- Passes a finger's push from a circuit breaker's close button to a swinging paddle inside.
- Datum: the floor of the bore in the button's back. Sizes in mm, rearward from there, at rest.
- Button: moulded plastic, bore 3.96, 3.9 deep.
- Return spring: inside diameter 5, round the stem from 3.9 to 17.9. It pushes the button forward with about 4 N.
- Fixed guide: bore 4.2 from 17.9 to 20.7. Its rear face must stop the button's forward travel.
- Paddle: a flat plastic face at 32.7, square to the stem. It gives way by 6 and tilts by 25° meanwhile.
- Worst load: 50 N along the stem, when an interlock blocks the paddle.
- Indoor use, 4,000 pieces a year.

The stem must touch the paddle at rest, so it is 32.7 mm long. Its diameter of 4 mm leaves 0.2 mm of play in the guide and 0.5 mm all round inside the spring.

- The rear end is a ball of 2 mm radius. The paddle tilts by 25° as it is pushed, and a flat end would then dig its edge into the plastic.
- A groove 3.2 mm in diameter and 0.65 mm wide begins at 20.7 mm, level with the guide's rear face. A clip in it stops the button against the return spring.
- The front end is pressed into the button with 0.04 mm of interference. A push bears on the bore's floor and doesn't load the press fit. A chamfer of 0.3 mm leads this end in: a sharp edge would stand 0.02 mm proud of the bore all round, and shave it on its way in.
- The groove is the weakest section: 50 N / 8 mm² = 6 MPa, so soft steel will do.

C10C wire suits this shape: the ball and the chamfer are formed on the header and the groove is rolled. Zinc plating protects it.

The part in build123d (millimetres):

```python
"""Close stem."""

from build123d import *

slip = 0.2  # play of moulded and cut fits
flare = 0.5  # depth of the countersink that a riveted end fills
cover_front = -92.5
face_x = cover_front + slip  # buttons and handle lie just under the front
pawls_at = (-56, 157)
moon_z = 187
close_moon_at = (pawls_at[0], moon_z)
paddle_half = 2
stroke = 6
button_depth = 5.5
button_wall = 1.6
stem_d = 4
stem_groove = (3.2, 0.65)
stem_lead = 0.3  # chamfer that leads the stem into the button's bore
guide_x = (face_x + button_depth + stroke, -70)


def outline(*corners):
    """A polygon of corners (u, v), or (u, v, radius) where they are round."""
    points = [c[:2] for c in corners]
    if sum(a[0] * b[1] - a[1] * b[0] for a, b in zip(points, points[1:] + points[:1])) < 0:
        points.reverse()
    with BuildSketch() as shape:
        Polygon(*points, align=None)
        for u, v, radius in (c for c in corners if len(c) == 3):
            fillet(shape.vertices().sort_by_distance((u, v, 0))[0], radius)
    return shape.sketch


def stepped(*steps, start=0, bore=0, edge=0.3, riveted=()):
    """The half section of a turned piece: steps (diameter, length) up the z axis. Its ends, 0 and 1, are broken, or flared where they are riveted."""
    points, z = [], start
    for d, length in steps:
        points += [(d / 2, z), (d / 2, z + length)]
        z += length

    def end(k, radius, level, inward):
        if k in riveted:
            return [(radius + flare, level), (radius, level + inward * flare)]
        return [(radius - edge, level), (radius, level + inward * edge)] if edge else [(radius, level)]

    return Plane.XZ * outline((bore / 2, start), *end(0, *points[0], 1), *points[1:-1], *reversed(end(1, *points[-1], -1)), (bore / 2, z))


def rod(length, groove=None):
    """Chamfered at z = 0, where it is pressed into the button, and with a ball at its far end. groove: where that for a clip begins."""
    r, (floor, width) = stem_d / 2, stem_groove
    steps = ((stem_d, groove), (floor, width), (stem_d, length - r - groove - width)) if groove else [(stem_d, length - r)]
    with BuildPart() as stem:
        revolve(stepped(*steps, edge=0), Axis.Z)
        chamfer(stem.edges().sort_by(Axis.Z)[0], stem_lead)
        with Locations((0, 0, length - r)):
            Sphere(r)
    return stem.part


moon_at = close_moon_at

result = rod(moon_at[0] - paddle_half - face_x - button_wall, guide_x[1] - face_x - button_wall)
```
